This trim piece sits on the flat outer disc of a pool robot's wheel, 145 mm across with its outer 3.5 mm bevelled by 0.9 mm, and hides three screw heads and a gate mark in the disc's middle. The screws lie on a 31 mm radius, 120 degrees apart, in 6.8 mm recesses. Three slots of 1.95 × 5.2 mm pass through the disc and the sleeves behind it, 8 mm deep in all. Seen from outside, the middle of each slot's outer long side lies on a 49 mm radius, 6 degrees counterclockwise from a screw. Their short sides are all parallel, 29 degrees clockwise from the radius through one of the screws. The piece may stand out by 6 mm. It must hold against a pull of 10 N, yet come off with a screwdriver for repairs. It turns at 22 rpm in sun and chlorinated water; 40,000 a year are needed.

Three arms are enough: each covers one screw and one slot, and their hub hides the gate mark. The cap is injection moulded in ASA for the sun. It stands 4.5 mm high with sloping edges, and is cored 1.6 mm from behind to keep the section even.

A hook about 1.2 mm thick and 5 mm wide goes through each slot and catches behind the sleeve with a 0.6 mm barb. It has nearly 9 mm to bend over, so snapping in strains it by about 1.5%.

The back of the barb slopes at 45 degrees, so the cap can be pried off. Bending takes about 4.5 N a hook. With friction of 0.3 that makes some 25 N for all three, to be confirmed by test. The barbs all point along one line, as the slots do, and small slides form them.

The part in FreeCAD (millimetres):

```python
"""Wheel cap, about the wheel's axis. Z runs outward from the robot's middle; the disc's face, on which the cap lies, is at 195.5."""

import math
import FreeCAD as App
import Part
from FreeCAD import Vector


def rise(height, degrees):
    return abs(height) * math.tan(math.radians(degrees))


def around(r, count, start=0):
    return [(r * math.cos(a), r * math.sin(a)) for a in (math.radians(start + 360 * k / count) for k in range(count))]


def polygon(points):
    return Part.Face(Part.makePolygon(points + points[:1]))


def normals(points):
    """The inward normal of each side of a counterclockwise outline."""
    return [Vector(p.y - q.y, q.x - p.x, 0).normalize() for p, q in zip(points, points[1:] + points[:1])]


def inset(points, amount):
    """The outline moved inward, with sharp corners."""
    sides = normals(points)
    return [p + (m + n) * (amount / (1 + m.dot(n))) for p, m, n in zip(points, sides[-1:] + sides[:-1], sides)]


def tapered(points, height, degrees):
    """A prism that narrows upward; its slopes meet in a cone at each inner corner."""
    run, up = rise(height, degrees), Vector(0, 0, height)
    sides = normals(points)
    arrive, leave = [], []  # the top ends of the sides before and after each corner
    faces, arcs = [polygon(points)], {}
    for i, (p, sharp) in enumerate(zip(points, inset(points, run))):
        m, n = sides[i - 1], sides[i]
        if m.cross(n).z > 0:
            arrive.append(sharp + up)
            leave.append(sharp + up)
        else:
            arrive.append(p + m * run + up)
            leave.append(p + n * run + up)
            middle = p + (m + n).normalize() * run + up
            arcs[i] = Part.Arc(arrive[i], middle, leave[i]).toShape()
            slope = Part.LineSegment(p, leave[i]).toShape()
            faces.append(slope.revolve(p, Vector(0, 0, 1), math.degrees(m.getAngle(n))))
    rim = []
    for i in range(len(points)):
        j = (i + 1) % len(points)
        faces.append(polygon([points[i], points[j], arrive[j], leave[i]]))
        if i in arcs:
            rim.append(arcs[i])
        rim.append(Part.LineSegment(leave[i], arrive[j]).toShape())
    faces.append(Part.Face(Part.Wire(rim)))
    return Part.makeSolid(Part.makeShell(faces))


DISC_Z = (193, 195.5)
STAR, STAR_H = [(-16, 57.5), (0, 70), (4, 26)], 3.6  # one arm of the cap: (angle, radius)
INNER_STAR = [(-13, 40), (-8, 46), (3, 16)]
CAP_HOOKS, HOOK_TURNS, HOOK_Z, HOOK_BARB = around(49, 3, -8), (-43, 137, -43), 187.5, 0.6  # the barb's back slopes at 45 degrees, so that the cap pries off


def hook_places():
    """Each has its origin on the face of a hook, and its X the way that the barb points."""
    return [App.Placement(Vector(*at, 0), App.Rotation(Vector(0, 0, 1), turn)) for at, turn in zip(CAP_HOOKS, HOOK_TURNS)]


def star(arm, z):
    return [Vector(*around(r, 1, 120 * k + a)[0], z) for k in range(3) for a, r in arm]


z = DISC_Z[1]
cap = polygon(star(STAR, z)).extrude(Vector(0, 0, 1))
cap = cap.fuse(tapered(star(STAR, z + 1), STAR_H - 1, 28)).removeSplitter()
cap = cap.fuse(tapered(star(INNER_STAR, z + STAR_H), 0.9, 45)).removeSplitter()
cap = cap.cut(tapered(inset(star(STAR, z), 3.4), 1.6, 10))  # cored from behind

side = [(-1.35, z + 2), (-1.1, HOOK_Z - 2.2), (-0.1, HOOK_Z - 2.2), (HOOK_BARB, HOOK_Z - HOOK_BARB - 0.3), (HOOK_BARB, HOOK_Z - HOOK_BARB), (0, HOOK_Z), (0, z), (1, z), (1, z + 2)]
hook = polygon([Vector(x, -3, h) for x, h in side]).extrude(Vector(0, 6, 0))
tip = 2.5 - rise(z + 2 - (HOOK_Z - 3), 0.7)
front = [(-2.5, z + 2), (2.5, z + 2), (tip, HOOK_Z - 3), (-tip, HOOK_Z - 3)]
hook = hook.common(polygon([Vector(-4, y, h) for y, h in front]).extrude(Vector(8, 0, 0)))
cap = cap.multiFuse([hook.transformed(place.toMatrix()) for place in hook_places()]).removeSplitter()

result = cap
Part.show(result)
```
